The front half of a coupler's electrical screen, 14.5 × 16 mm outside, earths a shielded RJ45 plug and stops a 50 N cord pull from drawing the module forward through its panel. Take y from its front, z from its underside.
- Plastic block inside: 14.0 × 15.5, starting at y 0.2.
- Plug: 11.68 wide, in an 11.9 × 6.8 opening at z 7; grooves beside it, 2.8 wide at z 5.25 and 8.75, reach x ±6.14, y 6.8. Below the opening is the slot for the plug's latch, 6.3 wide down to z 2, then 4.06 wide down to z 0.8.
- Panel: port 14.9 wide, back at y 9.8; next port 18 away.
- The block's hook, 8 wide, passes down through the underside from y 5.4 to 8.2; this part slides on from the front.
- Rear screen, from y 15.5: side tabs 2.7 wide at z 4.4 and 11.6, out to x ±7.05; lower tabs 1.5 wide at x ±5.15, undersides z 0.3; all to y 12.3. A tongue 8 wide, level with the underside, reaches y 10.2.

Mass matters. Yearly need: 500,000.

A thin folded skin keeps the mass down, and at half a million a year a progressive die pays. I use 0.2 mm half-hard brass, nickel plated after folding, with round reliefs where the folds meet.

Four fingers bend in from the window's sides. Each is 2.6 mm wide with a 5.5 mm spring length at 5°, and the plug pushes it out by 0.32 mm. At 4 mm long the same push would mean about 660 MPa, and it would stay bent.

The panel stop is an embossed rib on each side. The port leaves 0.2 mm a side, so with the module off centre a rib needs more than 0.4 mm; I give it 0.7. That makes 15.9 mm overall, clear of the next port.

The bottom has an open slot 8.4 mm wide, so the shell can slide on past the hook. The inner edge is notched by 0.6 mm where the rear screen's tabs step in; underneath, the solder goes in there.

CAD program (CadQuery, mm):

```python
"""Front shell."""

from math import cos, radians, sin
import cadquery as cq

WIDTH, HEIGHT, LENGTH = 14.5, 16, 33
CATCH = 8.2  # from the front face to the hook's upright face
HOOK_W = 8
HOOK_L = 2.8
GAP = 0.05
PLAY = 0.2
JACK_Z = 7
SHEET, BEND_R, RELIEF_D = 0.2, 0.2, 0.7
SKIN, FOLD = SHEET / 2, BEND_R + SHEET
REAR_DEPTH = 17.5
FRONT_DEPTH = LENGTH - REAR_DEPTH - 2 * GAP
SIDE_H, TOP_W = HEIGHT - 2 * (SHEET + GAP), WIDTH - 2 * (SHEET + GAP)
WINDOW_W, WINDOW_H, WINDOW_R = 13, 7.9, 0.15
STEP_W, STEP_Z, NOTCH_W = 6.9, 1.5, 4.9
FINGER_W, FINGER_PITCH, FINGER_R, FINGER_X = 2.6, 3.5, 0.4, 6.1
FINGER_L, FINGER_ANGLE, TOE_L, TOE_ANGLE = 5.5, 5, 0.6, 2
TAB_PITCH = 7.2
TAB_NOTCH_W = 3
TAB_NOTCH_DEPTH = 0.6
LAP_W = 1.5
LAP_X = 5.15
RIB_L, RIB_W, RIB_H, RIB_Y = 8.2, 2.6, 0.7, 11.2  # with a flat crown
FINGER_Z = (JACK_Z - FINGER_PITCH / 2, JACK_Z + FINGER_PITCH / 2)
TAB_Z = ((HEIGHT - TAB_PITCH) / 2, (HEIGHT + TAB_PITCH) / 2)
CHANNEL_W = LAP_W + 2 * PLAY


def step(point, length, angle):
    """The point that lies length further on, at angle from the first axis."""
    return point[0] + length * cos(radians(angle)), point[1] + length * sin(radians(angle))


KNUCKLE = (FINGER_X, SKIN)
CREST = step(KNUCKLE, FINGER_L, 90 + FINGER_ANGLE)
TIP = step(CREST, TOE_L, 90 + TOE_ANGLE)


def mirrored(half):
    """A whole outline from its right half."""
    return half + [(-x, *rest) for x, *rest in reversed(half)]


def bead(x, length, width, height):
    """One face of an upright emboss that stands on the plane at x."""
    return (
        cq.Workplane("YZ", origin=(x, RIB_Y, HEIGHT / 2))
        .slot2D(length, width, 90)
        .extrude(height, taper=45)
        .faces(">X").edges().fillet(BEND_R)
    )


def window_outline():
    """The plug window as (x, z); its notch runs out through the bottom fold."""
    sill = JACK_Z - WINDOW_H / 2
    half = [(NOTCH_W / 2, -SHEET), (NOTCH_W / 2, STEP_Z), (STEP_W / 2, STEP_Z), (STEP_W / 2, sill),
            (WINDOW_W / 2, sill), (WINDOW_W / 2, sill + WINDOW_H)]
    return mirrored(half)


def finger_pair():
    # centres of the bends at knuckle and crest, on the bisectors of their corners
    radius = BEND_R + SKIN
    lean, sway = (90 + FINGER_ANGLE) / 2, (FINGER_ANGLE + TOE_ANGLE) / 2
    heel = step(KNUCKLE, radius / sin(radians(lean)), lean)
    bow = step(CREST, radius / cos(radians((FINGER_ANGLE - TOE_ANGLE) / 2)), sway)
    return (
        cq.Workplane("XY")
        .moveTo(WINDOW_W / 2, 0)
        .lineTo(heel[0], 0)
        .threePointArc(step(heel, FOLD, 180 + lean), step(heel, FOLD, 180 + FINGER_ANGLE))
        .lineTo(*step(bow, FOLD, 180 + FINGER_ANGLE))
        .threePointArc(step(bow, FOLD, 180 + sway), step(bow, FOLD, 180 + TOE_ANGLE))
        .lineTo(*step(TIP, SKIN, 180 + TOE_ANGLE))
        .lineTo(*step(TIP, SKIN, TOE_ANGLE))
        .lineTo(*step(bow, BEND_R, 180 + TOE_ANGLE))
        .threePointArc(step(bow, BEND_R, 180 + sway), step(bow, BEND_R, 180 + FINGER_ANGLE))
        .lineTo(*step(heel, BEND_R, 180 + FINGER_ANGLE))
        .threePointArc(step(heel, BEND_R, 180 + lean), (heel[0], SHEET))
        .lineTo(WINDOW_W / 2, SHEET)
        .close()
        .extrude(FINGER_W / 2, both=True)
        .faces(">Y").edges("not |Z").fillet(FINGER_R)
        .mirror("YZ", union=True)
    )


def shell(depth):
    """A face with its window and ground fingers, and four walls folded from it."""
    centre = (0, 0, HEIGHT / 2)
    box = cq.Workplane("XZ", origin=centre).rect(WIDTH - 2 * FOLD, HEIGHT - 2 * FOLD).extrude(-SHEET)
    # side walls, then top and bottom
    for plane, middle, span, breadth in (("XY", "YZ", WIDTH, SIDE_H), ("ZY", "XY", HEIGHT, TOP_W)):
        wall = (
            cq.Workplane(plane, origin=centre)
            .moveTo(span / 2 - FOLD - GAP, 0)
            .hLine(GAP)
            .tangentArcPoint((FOLD, FOLD))
            .vLineTo(depth)
            .hLine(-SHEET)
            .vLineTo(FOLD)
            .tangentArcPoint((-BEND_R, -BEND_R))
            .hLine(-GAP)
            .close()
            .extrude(breadth / 2, both=True)
        )
        box = box.union(wall).union(wall.mirror(middle, centre))
    # round reliefs where the folds meet
    for x in (-1, 1):
        for z in (-1, 1):
            corner = (x * (WIDTH / 2 - FOLD), FOLD, HEIGHT / 2 + z * (HEIGHT / 2 - FOLD))
            relief = (
                cq.Workplane(cq.Plane(corner, normal=(x, -1, z)))
                .circle(RELIEF_D / 2)
                .extrude(2 * FOLD, both=True)
            )
            box = box.cut(relief)
    window = (
        cq.Workplane("XZ")
        .polyline(window_outline())
        .close()
        .extrude(-FOLD)
        .edges("|Y").fillet(WINDOW_R)
    )
    box = box.cut(window)
    fingers = finger_pair()
    for z in FINGER_Z:
        box = box.union(fingers.translate((0, 0, z)))
    return box


front = shell(FRONT_DEPTH)

# ribs that bear on the back of the panel
outside = bead(WIDTH / 2, RIB_L, RIB_W, RIB_H)
inside = bead(WIDTH / 2 - SHEET, RIB_L, RIB_W, RIB_H)
front = front.union(outside).union(outside.mirror("YZ"))
front = front.cut(inside).cut(inside.mirror("YZ"))

tab_notches = (
    cq.Workplane("YZ")
    .pushPoints([(FRONT_DEPTH, z) for z in TAB_Z])
    .rect(2 * TAB_NOTCH_DEPTH, TAB_NOTCH_W)
    .extrude(WIDTH, both=True)
)
front = front.cut(tab_notches)

# the bottom slides on beside the fixed hook, and is notched where the laps are soldered
hook_slot = (
    cq.Workplane("XY", origin=(0, CATCH - HOOK_L, 0))
    .box(HOOK_W + 2 * PLAY, FRONT_DEPTH, SHEET, centered=(True, False, False))
)
lap_notch = (
    cq.Workplane("XY", origin=(0, FRONT_DEPTH, 0))
    .rect(2 * LAP_X + CHANNEL_W, 2 * TAB_NOTCH_DEPTH)
    .extrude(SHEET)
)
front = front.cut(hook_slot.union(lap_notch))

result = front
```
